Needed: 600 a year, four per robot, to hold the upper parts of a patrol robot's plastic side panels out from its steel frame.

- The frame post is a 20 mm square steel tube. Measure y outward from its outer face, and x away from its front or rear face, whichever the bracket is fixed to.
- The panel carries an M5 nut whose end face lies at y 82, x 22. Its screw comes from the frame's side.
- Two brackets per side: one looks forward from its post, the other rearward.
- The formed panel strays by about half a millimetre and must not be forced.
- Someone may shove the panel with 100 N right at the screw.
- The frame is welded and coated as one.

An L is the simplest shape that starts on the post's face and ends flat against the nut. It is laser-cut from 3 mm S235, 30 mm wide, and folded once. The long leg overlaps the post by 16 of its 20 mm, which leaves an edge for the weld. It stands on edge, so the panel's weight meets 30 mm of depth.

A 100 N shove acts 20.5 mm from the leg's middle: 2.05 N m on a section modulus of 45 mm³ is 46 MPa, a fifth of the yield.

The hole is 6.6 mm for an M5 screw, so the panel finds its own place within 0.8 mm each way. The bracket is symmetrical about its mid-height. Turned over, the same piece serves left and right, front and rear faces, and the shop keeps one part instead of two.

CAD program (build123d, mm):

```python
"""Outrigger. Welded to the front or the back of a post; y runs outward from the robot's middle, so the post's outer face is at y = 130."""

import math
from build123d import *

WALL = 3  # formed ABS
SHIELD_Y = 222
CLEAR = {2.5: 2.9, 3: 3.4, 4: 4.5, 5: 5.5, 6: 6.6, 8: 9}  # clearance holes
DOWN = (Align.CENTER, Align.CENTER, Align.MAX)
PAN_T = 2
PAN_Y = 132
INSIDE_Y = PAN_Y - PAN_T
PLATE_T = 3  # bulkhead, rear floor, outriggers and bumper brackets
TUBE = 20
NUT_HIGH = 7  # bonding nut
OUTRIGGER_REACH = 22
OUTRIGGER_W = 30


def inset_by(corners, inset):
    """An anticlockwise polygon of (x, y) or (x, y, radius) with its sides moved inward, all alike or each by its own amount."""
    insets, out = inset if isinstance(inset, list) else [inset] * len(corners), []
    for k, corner in enumerate(corners):
        before, here, after = (Vector(*corners[(k + i) % len(corners)][:2]) for i in (-1, 0, 1))
        a, b = (here - before).normalized(), (after - here).normalized()
        turn = a.cross(b).Z
        spot = here + (b * insets[k - 1] - a * insets[k]) / turn
        radius = corner[2] - math.copysign(1, turn) * (insets[k - 1] + insets[k]) / 2 if len(corner) > 2 and corner[2] else 0
        out.append((spot.X, spot.Y, max(radius, 0)))
    return out


def outline(corners, inset=0):
    """A face through the corners, each rounded by its radius."""
    corners, ends, edges = inset_by(corners, inset), [], []
    for k, (_, _, radius) in enumerate(corners):
        before, here, after = (Vector(*corners[(k + i) % len(corners)][:2]) for i in (-1, 0, 1))
        a, b = (before - here).normalized(), (after - here).normalized()
        half = math.radians(a.get_angle(b)) / 2
        reach = radius / math.tan(half)
        ends.append((here + a * reach, here + (a + b).normalized() * (radius / math.sin(half) - radius), here + b * reach))
    for (start, middle, end), following in zip(ends, ends[1:] + ends[:1]):
        if (end - start).length > 1e-6:
            edges.append(Edge.make_three_point_arc(start, middle, end))
        edges.append(Edge.make_line(end, following[0]))
    return Face(Wire(edges))


def bores(places, d, depth):
    """Holes that start at each place and run down its z axis."""
    with BuildPart() as holes:
        with Locations(*places):
            Cylinder(d / 2, depth, align=DOWN)
    return holes.part


def facing(at, way, x=None):
    """A place whose z axis points that way."""
    return Location(Plane(origin=at, z_dir=way, x_dir=x))


def folded(path, t, radius=None):
    """The section of a bent sheet along its mid-thickness path; the inside radius is one thickness unless given."""
    points, inner, sides = [Vector(*p) for p in path], radius or t, ([], [])
    for k, here in enumerate(points):
        a = (here - points[k - 1] if k else points[1] - here).normalized()
        b = (points[k + 1] - here).normalized() if k < len(points) - 1 else a
        turn = a.cross(b).Z
        for side, way in zip(sides, (-1, 1)):
            spot = here + Vector(-a.Y - b.Y, a.X + b.X) * (way * t / 2 / (1 + a.dot(b)))
            side.append((spot.X, spot.Y, 0 if abs(turn) < 1e-6 else inner + t * (way * turn < 0)))
    return outline(sides[0] + sides[1][::-1])


tip = SHIELD_Y - WALL - NUT_HIGH
with BuildPart() as bracket:
    extrude(folded([(PLATE_T / 2, INSIDE_Y - TUBE + 4), (PLATE_T / 2, tip - PLATE_T / 2), (OUTRIGGER_REACH + 12, tip - PLATE_T / 2)], PLATE_T), amount=OUTRIGGER_W / 2, both=True)
    add(bores([facing((OUTRIGGER_REACH, tip, 0), (0, 1, 0))], CLEAR[6], PLATE_T), mode=Mode.SUBTRACT)

result = bracket.part
```
